Drivers read a charger's screen through this pane, which also closes the polycarbonate front cover against rain (IP54) and IK10 blows of 20 J at −35 to +55 °C. It lies in a rebate whose floor is the datum: 116 × 73 mm at the front, 3 deep, corners R5.5, sides leaning in by 1° and a 0.4 rounding round the floor. The floor has a central opening of 98 × 57, the display's front lies 4.4 mm behind the floor, and nothing may stand proud of the cover's face; 20,000 panes are needed a year.

Clear polycarbonate, UV-stabilised against years of sun, suits both demands: it takes a blow in frost that would crack acrylic, and it expands with the cover, so heat and cold hardly strain the joint. The pane is injection-moulded in polished steel, which gives clear faces without later work.

It is 115 × 72 × 2.5 mm. A pane of 3 mm would fill the rebate and leave no room for sealant on its floor: on a layer of 0.3 mm the front would stand 0.3 mm proud of the cover, which is not allowed. The thickness of 2.5 mm leaves 0.3 for the sealant and 0.2 for tolerances, and the front offers no edge to lever at. The 0.5 mm gap all round takes elastic sealant, and corners of R5 keep that gap even. It also lets the pane's square back edge pass the rounding at the floor.

Behind the pane, the rebate's floor gives a bonding border 8.5 mm wide at the sides and 7.5 at top and bottom. A blow presses the pane onto this border and does not peel it off. The front edge has a 0.5 chamfer. Resistance to IK10 is to be tested, on the pane of 2.5 mm.

CAD program (FreeCAD, mm):

```python
"""Display window."""

import FreeCAD as App
import Part
from FreeCAD import Vector

WALL = 2.5  # the rebate is 3 deep: 0.3 for the sealant, 0.2 for tolerances
WINDOW = (115, 72)
WINDOW_R = 5

width, height = WINDOW
window = Part.makeBox(width, height, WALL, Vector(-width / 2, -height / 2, 0))

corners = [e for e in window.Edges if abs(e.CenterOfMass.z - WALL / 2) < 0.01]
window = window.makeFillet(WINDOW_R, corners)

top_edges = [e for e in window.Edges if e.CenterOfMass.z > WALL - 0.01]
window = window.makeChamfer(0.5, top_edges)

result = window
Part.show(result)
```
